This piece turns the next link of a robot arm. Heights count outward from the face of the reducer's output ring, Ø76 with twelve M4 threads on Ø57; the ring can be ordered with dowel holes, and a tube head Ø47 x 2 sits at its centre. The reducer's fixed case, Ø86, ends at -1.5. The housing ends at 0 and holds a lip seal 100 x 112 x 4 between -6 and -2, which needs a running surface. The next link's socket, Ø102 and 13.5 deep, begins at +0.5; it has eight radial M5 screws 6.5 inside its mouth and a slot for a Ø4 dowel. Torque is 120 N m steady, 150 peak and 240 in an emergency stop. No pressing force may pass through the reducer's bearing. 600 a year, in grinding dust.

Everything but the holes is round, so it is turned from 6061-T6, then drilled and reamed on the mill. A skirt reaches 6.5 mm down outside the reducer's case and gives the seal its Ø100 land. Hard anodising, 30 µm, keeps dusty rubber from wearing it.

Twelve M4 screws of class 12.9 clamp a 5 mm web: 12 x 5.5 kN x 0.15 x 28.5 mm = 280 N m by friction, above the 240 asked. Two Ø5 dowels back them up with 340 N m, at 240 MPa on the web. They are pressed into the loose flange over an anvil and slip into the ring, so the bearing feels nothing. They sit at 15° and 165°, not opposite, so the flange fits one way only.

The spigot is Ø101.9, 13 mm long and 17 mm thick in the wall, deep enough for 9 mm of M5 thread. A shallow recess centres it on the ring.

CAD program (FreeCAD, mm):

```python
"""Large output flange. The face of the reducer's output ring, from which the brief counts heights, lies at z = 59."""

import math
import FreeCAD as App
import Part
from FreeCAD import Vector

SEAM_GAP = 0.5
LEAD_IN = 0.5
SLIP = 0.04
SPIGOT_PLAY = 0.12
PIN_FIT = 0.02  # a dowel's hole is reamed so much under size where it stays

SEAL_DEEP = 6
seat = 55.5  # under the seam band
socket = 51
seam = 59
grip = 13  # length of the socket
radial = (8, 5, 12)  # screws round the socket: count, thread, length
case_r = 43  # radius of the reducer's body above its flange
output_r = 38  # radius of the output ring
output_screws = (12, 28.5, 4)  # count, radius, thread
web = 5
seal = (50, 56)  # radii of the lip seal's land and seat
head_r = 23.5  # radius of the output tube's head
spigot_pin = (4, 10)  # diameter and length of the spigot's dowel
output_pin = 5  # diameter of the output flange's dowels
shoulder = seam + SEAM_GAP

PITCH = {2: 0.4, 2.5: 0.45, 3: 0.5, 4: 0.7, 5: 0.8, 6: 1, 8: 1.25, 12: 1, 16: 1.5, 20: 1.5, 25: 1.5, 33: 2}
TAP_DRILL = {2: 1.6, 2.5: 2.05, 3: 2.5, 4: 3.3, 5: 4.2, 6: 5, 8: 6.8, 12: 11, 20: 18.5}
CLEAR = {2: 2.4, 2.5: 2.9, 3: 3.4, 4: 4.5, 5: 5.5, 6: 6.6, 8: 9}
CAP_HEAD = {2: 3.8, 2.5: 4.5, 3: 5.5, 4: 7, 5: 8.5, 6: 10, 8: 13}
SUNK_DEEP = 0.3
POINT = 0.3  # height of a drill's point over its diameter
X = Vector(1, 0, 0)
Z = Vector(0, 0, 1)


def spin(points):
    """Revolves a half section of (radius, height) points about the z axis."""
    wire = Part.makePolygon([Vector(r, 0, z) for r, z in [*points, points[0]]])
    return Part.Face(wire).revolve(Vector(0, 0, 0), Z, 360)


def polar(r, angle, z=0):
    return Vector(r * math.cos(math.radians(angle)), r * math.sin(math.radians(angle)), z)


def around(count, start=None):
    """Even angles; without a start they straddle the x axis."""
    return [(180 / count if start is None else start) + 360 * k / count for k in range(count)]


def bore(at, way, d, depth, tap=0, thread=0):
    """A drilled hole, tapped to a depth if need be."""
    r = d / 2
    steps = [(tap / 2, -1), (tap / 2, thread), (r, thread)] if tap else [(r, -1)]
    tool = spin([(0, -1), *steps, (r, depth), (0, depth + POINT * d)])
    tool.Placement = App.Placement(at, App.Rotation(Z, way))
    return tool


def tapped(at, way, size, thread):
    return bore(at, way, TAP_DRILL[size], thread + 2.5 * PITCH[size], size, thread)


def reamed(at, way, pin, depth):
    return bore(at, way, pin - PIN_FIT, depth)


def spigot_holes(z):
    count, size, length = radial
    thread = length - (seat - socket) + SUNK_DEEP + 1.8 * PITCH[size]
    pin, long = spigot_pin
    dowel = reamed(Vector(socket, 0, z + grip / 2), -X, pin, long - (seat - socket) + 2)
    return [tapped(polar(socket, a, z + grip / 2), -polar(1, a), size, thread) for a in around(count)] + [dowel]


def output_flange_section():
    """The seal's lip runs on its hard-anodised land; it comes off over the output tube's head."""
    land, rim = seal[0], seal[1] - 0.4
    spigot, low, top = socket - SPIGOT_PLAY / 2, seam - SEAL_DEEP - 0.5, shoulder + grip
    inner, pocket, pilot = head_r + 0.3, output_screws[1] + CAP_HEAD[output_screws[2]] / 2 + 2, output_r + SLIP / 2
    return [(inner, seam), (pilot, seam), (pilot, seam - 0.8), (case_r + 1, seam - 0.8), (case_r + 1, low), (land - 0.7, low), (land, low + 2),
            (land, seam - 1.2), (rim, seam - 1.2), (rim, shoulder), (spigot, shoulder), (spigot, top - LEAD_IN), (spigot - LEAD_IN, top),
            (pocket, top), (pocket, seam + web), (inner, seam + web)]


def output_screw_holes():
    count, r, size = output_screws
    return [bore(polar(r, a, seam + web), -Z, CLEAR[size], web + 1) for a in around(count, 0)]


def output_pin_places(z):
    """Between the screws, and not opposite each other, so that the flange goes on one way only."""
    count, r, _ = output_screws
    return [polar(r, a, z) for a in (180 / count, 180 - 180 / count)]


def output_pin_holes():
    """The dowels are pressed into the loose flange, down to an anvil under its web, so that no pressing force goes through the reducer's bearing."""
    return [reamed(p, Z, output_pin, web + 1) for p in output_pin_places(seam)]


part = spin(output_flange_section())
part = part.cut(output_screw_holes() + output_pin_holes() + spigot_holes(shoulder))

result = part
Part.show(result)
```
